To close the grab, a small cylinder lifts a rod that runs down through the hollow tool spindle. You're designing that rod. The grab must come off by hand when someone pinches the rod's lower end, and snap on again with a push.

Heights are taken downward from the top face of the lifting arm, with the grab nearly open. The arm is 4 mm thick with a 4.85 mm hole, and the rod must turn in it. A screw with a 7.6 mm flange, 2.6 mm thread and 7 mm length closes the top. The spindle's bore is 6.25 mm at its middle and widens to 6.6 mm at its lower end, which is at 61.5. The rod rises 9.5 mm from here and drops 1.5. The grab's centre piece has a 7.75 mm socket from 82 to 85, then a floor 1.6 mm thick with a 6.0 mm hole. The pull is 12.5 N, and 57 N at worst. 50,000 a year.

The lower end has to spring whenever the grab goes on or off, and the shank slides in a bore, so the rod is acetal, moulded lying in the parting face.

At the top a 4.6 mm neck, 4.3 mm long, passes the arm's hole. The screw tightens on the neck's end and leaves the arm 0.3 mm, so the tool can turn. The shank is 6 mm, with long pockets that leave a 1.4 mm web.

Below the spindle it thickens to 7.5 mm to fill the socket. That step is a short cone. At full lift its top 0.2 mm enters the spindle's wider end, with 0.15 mm to spare all round. The foot ends in a 5.8 mm stem with barbs 6.9 mm across, which catch under the 6 mm hole. A 3 mm slit splits it into two prongs and runs 13 mm up from the barbs, so each needs to bend only 0.52 mm, for the barb's corners, to let go. At 57 N the barbs bear about 19 MPa.

The part in FreeCAD (millimetres):

```python
"""Pull rod. Along y, which points up; the top face of the lifting arm lies at y = -16. The arm lifts it by its neck; its slit foot snaps into the
grab's centre piece. The full width of its step stays below the spindle all through the stroke."""

import math
import FreeCAD as App
import Part
from FreeCAD import Vector

WALL = 1.6
FINE = 0.6                                  # draft of ribs, bosses and bores
FLANGED_LENGTH = 7
FLANGED_PILOT = 2
NEAR, FAR = 1, -1                           # the rod's two sides, along z
GRAB_RANGE = (-1.5, 9.5)                    # the rod's travel, upward, from where it is drawn: with the grab nearly open
TOOL_RAM = (26.3, -6)
TOOL_ARM = (10, 14)
PULL_D, PULL_NECK, PULL_FOOT = 6, 4.6, 7.5
PULL_STEM, PULL_BARB, PULL_SLIT = 5.8, 6.9, 3                           # the two prongs that catch the tool
HUB_BOTTOM = -77.5
JAW_PIVOT = (21, -101)


def plate(x0, x1, y0, y1, r, z):
    """The outline of a rectangle with rounded corners, at height z."""
    k = r * (1 - math.sqrt(0.5))

    def line(xa, ya, xb, yb):
        return Part.LineSegment(Vector(xa, ya, z), Vector(xb, yb, z)).toShape()

    def arc(xa, ya, xm, ym, xb, yb):
        return Part.Arc(Vector(xa, ya, z), Vector(xm, ym, z), Vector(xb, yb, z)).toShape()

    return Part.Wire([
        line(x0 + r, y0, x1 - r, y0),
        arc(x1 - r, y0, x1 - k, y0 + k, x1, y0 + r),
        line(x1, y0 + r, x1, y1 - r),
        arc(x1, y1 - r, x1 - k, y1 - k, x1 - r, y1),
        line(x1 - r, y1, x0 + r, y1),
        arc(x0 + r, y1, x0 + k, y1 - k, x0, y1 - r),
        line(x0, y1 - r, x0, y0 + r),
        arc(x0, y0 + r, x0 + k, y0 + k, x0 + r, y0),
    ])


def turned(profile):
    """Revolves corners (radius, y) about the y axis."""
    points = [Vector(r, y, 0) for r, y in profile]
    face = Part.Face(Part.makePolygon(points + points[:1]))
    face.rotate(Vector(0, 0, 0), Vector(0, 1, 0), 45)                   # keeps the seam clear of the slit and the pockets
    return face.revolve(Vector(0, 0, 0), Vector(0, 1, 0), 360)


slope = math.tan(math.radians(FINE))
seat, foot = TOOL_RAM[1] - TOOL_ARM[1] - 0.2, JAW_PIVOT[1]
top, step, catch = TOOL_RAM[1] - TOOL_ARM[0] + 0.1, HUB_BOTTOM - GRAB_RANGE[1] - 0.2, foot - WALL - 0.05

rod = turned([(0, top), (PULL_NECK / 2, top), (PULL_NECK / 2, seat), (PULL_D / 2, seat), (PULL_D / 2, step + 0.4), (PULL_FOOT / 2, step - 0.6),
              (PULL_FOOT / 2, foot), (PULL_STEM / 2, foot), (PULL_STEM / 2, catch), (0, catch)])
barb = turned([(0, catch), (PULL_BARB / 2, catch), (PULL_BARB / 2, catch - 0.4), (PULL_STEM / 2 - 0.4, catch - 2.6), (0, catch - 2.6)])
barb = barb.common(Part.makeBox(10, 3, 3.2, Vector(-5, catch - 3, -1.6)))
rod = rod.fuse(barb).removeSplitter()

# the slit widens from the middle to both sides
wider = slope * PULL_FOOT
for side in (NEAR, FAR):
    middle = plate(-PULL_SLIT / 2, PULL_SLIT / 2, catch - 5, step - 2.2, 1.4, 0)
    mouth = plate(-PULL_SLIT / 2 - wider, PULL_SLIT / 2 + wider, catch - 5 - wider, step - 2.2 + wider, 1.4 + wider, side * PULL_FOOT)
    rod = rod.cut(Part.makeLoft([middle, mouth], True, True))

for side in (NEAR, FAR):
    for y0, y1 in ((step + 1.5, -56), (-54.5, seat - 7)):
        floor = Part.Face(plate(-1.2, 1.2, y0, y1, 1, side * 0.7))
        rod = rod.cut(floor.extrude(Vector(0, 0, side * PULL_D / 2)))

depth = FLANGED_LENGTH + 0.7
rod = rod.cut(Part.makeCone(FLANGED_PILOT / 2, FLANGED_PILOT / 2 - slope * depth, depth, Vector(0, top, 0), Vector(0, -1, 0)))

result = rod.removeSplitter()
Part.show(result)
```
